- Holds the undriven end of a 1,100 mm roller brush on the end of its carrying beam. It comes off, with its bearing, whenever the brush is changed.
- Datum: brush axis; x to the rear, z up.
- Beam end: 30 × 90 mm section, x 90 to 120, z −21 to 69. M8 threads at x 105, z −1 and 49. A 2 mm rib of the spray hood is clamped between the beam and this part.
- Bearing housing: 50 mm body on the outer face, 31.95 mm spigot, three M4 threads on a 20.5 mm radius at 30, 150 and 270 degrees. Its screws enter from the brush side.
- Glass lies 55 mm below the axis at the deepest brush setting.
- Load: 200 N upward at the axis if the machine is set down on this corner.
- Wet; often bumped.
- 200 a year.

This end of the machine hits things, and the plate must come off and go back true. A flat 6 mm 5052 plate, laser cut and powder coated, is enough, with one hole bored afterwards.

Two 8.4 mm holes take the beam's bolts. Set down on the corner, the plate sees 200 N × 0.105 m = 21 N m, or about 420 N at each bolt across their 50 mm spacing. A 32 mm hole centres the housing's spigot, so its three screws only clamp. It is laser cut at 31.5 mm and bored to 32 H8 after coating: 0.06 to 0.1 mm of powder a side would close a 32 mm hole to 31.88 mm or less, and the 31.95 mm spigot would not enter.

The nose is a 35 mm radius round the brush axis. That leaves 10 mm of metal outside the housing and still clears the glass by 20 mm. Behind the nose, the lower edge runs level with the beam's underside, so nothing hangs lower than it must.

The model, in FreeCAD:

```python
"""Idle plate. The origin lies 163 mm behind the brush axis and 19 mm above it; x is to the rear, y is the brief's z, and the outer face is at z = 6."""

import math
import FreeCAD as App
import Part
from FreeCAD import Vector

THICK = 6
CLEAR = {3: 3.4, 4: 4.5, 5: 5.5, 6: 6.6, 8: 8.4}
BEAM_X = (-73, -43)
BEAM_Z = (-40, 50)
BEAM_MID = sum(BEAM_X) / 2
BEAM_PORTS = [(BEAM_MID, z) for z in (-20, 30)]
BRUSH_AT = (-163, -19)
NOSE_R = 35
SPIGOT_D = 32
BOSS_SCREWS = [(20.5 * math.cos(a), 20.5 * math.sin(a)) for a in map(math.radians, (30, 150, 270))]


def rounds(d, *spots):
    return [Part.makeCylinder(d / 2, THICK, Vector(x, y, 0)) for x, y in spots]


def about(centre, spots):
    return [(centre[0] + x, centre[1] + y) for x, y in spots]


def end_plate(outline):
    plate = outline.extrude(Vector(0, 0, THICK))
    holes = rounds(SPIGOT_D, BRUSH_AT)
    holes += rounds(CLEAR[4], *about(BRUSH_AT, BOSS_SCREWS))
    holes += rounds(CLEAR[8], *BEAM_PORTS)
    return plate.cut(holes)


(front, rear), (low, high) = BEAM_X, BEAM_Z
nose = Vector(BRUSH_AT[0], BRUSH_AT[1], 0)

# The nose meets the low edge at foot, and the sloping edge touches it at touch
foot = Vector(nose.x + math.sqrt(NOSE_R**2 - (low - nose.y) ** 2), low, 0)
dx, dy = nose.x - front, nose.y - high
out = math.atan2(dy, dx) - math.acos(-NOSE_R / math.hypot(dx, dy))
touch = nose + Vector(math.cos(out), math.sin(out), 0) * NOSE_R

corners = [foot, Vector(rear, low, 0), Vector(rear, high, 0), Vector(front, high, 0), touch]
edges = [Part.LineSegment(a, b).toShape() for a, b in zip(corners, corners[1:])]
edges.append(Part.Arc(touch, nose - Vector(NOSE_R, 0, 0), foot).toShape())
outline = Part.Face(Part.Wire(edges))

result = end_plate(outline)
Part.show(result)
```
